Behind the front of a mains meter are a display, a signal LED and an infrared sensor, and this part closes the openings before them. It goes into a recess 30 mm wide and 38.2 mm high, whose floor is part of a cylinder of 137.45 mm radius with its axis across the meter. The rim around the recess follows a 140 mm radius on the same axis. A printed film 0.25 mm thick will be stuck on the front and should lie at least 1 mm below the rim. The part belongs to the insulation that must pass 4 kV AC, in boxes between -25 and +55 °C. Yearly need: 200,000.

The digits are read through it, and a finger may press on it with live parts behind, so it has to be clear, tough and free of holes. Clear polycarbonate, moulded in a polished tool, does both.

The pane follows the recess's curve, so an even layer of glue holds it. At 1.2 mm thick its front has a radius of 138.65 mm, and the film then lies 1.1 mm below the rim, less the glue: the layers under pane and film may take 0.1 mm together. It is 29.6 mm wide, with 0.2 mm free at each side, and 37.4 mm high, with 0.4 mm free at each end. The larger gap is for the gate: it sits in the lower edge, out of the view, and its stub needs room. Corners are rounded to 0.5 mm. The bond's insulation has to be proven at 4 kV.

The part in CadQuery (millimetres):

```python
"""Window, drawn in its place in the meter: x to the right, y up from the recess's middle, z to the front, with the rim's crown at z = 67.4."""

import cadquery as cq

WIDTH = 36
FRONT = 67.4
CROWN_R = 140
CORNER_R = 0.5
PLAY = 0.2
BEVEL, PANEL_W, PANEL_H = 1.1, 30, 38.2
LEGEND_W, LEGEND_H = PANEL_W - 2 * PLAY, PANEL_H - 2 * PLAY
LEGEND_T, WINDOW_W, WINDOW_H, WINDOW_T = 0.25, LEGEND_W, LEGEND_H - 2 * PLAY, 1.2  # with room for the window's gate


def crown(depth):
    """All that lies deeper than this under the rim's curved face."""
    return (
        cq.Workplane("YZ")
        .center(0, FRONT - CROWN_R)
        .circle(CROWN_R - depth)
        .extrude(WIDTH, both=True)
    )


w = WINDOW_W
h = WINDOW_H
thickness = WINDOW_T
depth = BEVEL + LEGEND_T

result = (
    cq.Workplane("XY")
    .rect(w, h)
    .extrude(FRONT)
    .edges("|Z")
    .fillet(CORNER_R)
    .intersect(crown(depth))
    .cut(crown(depth + thickness))
)
```
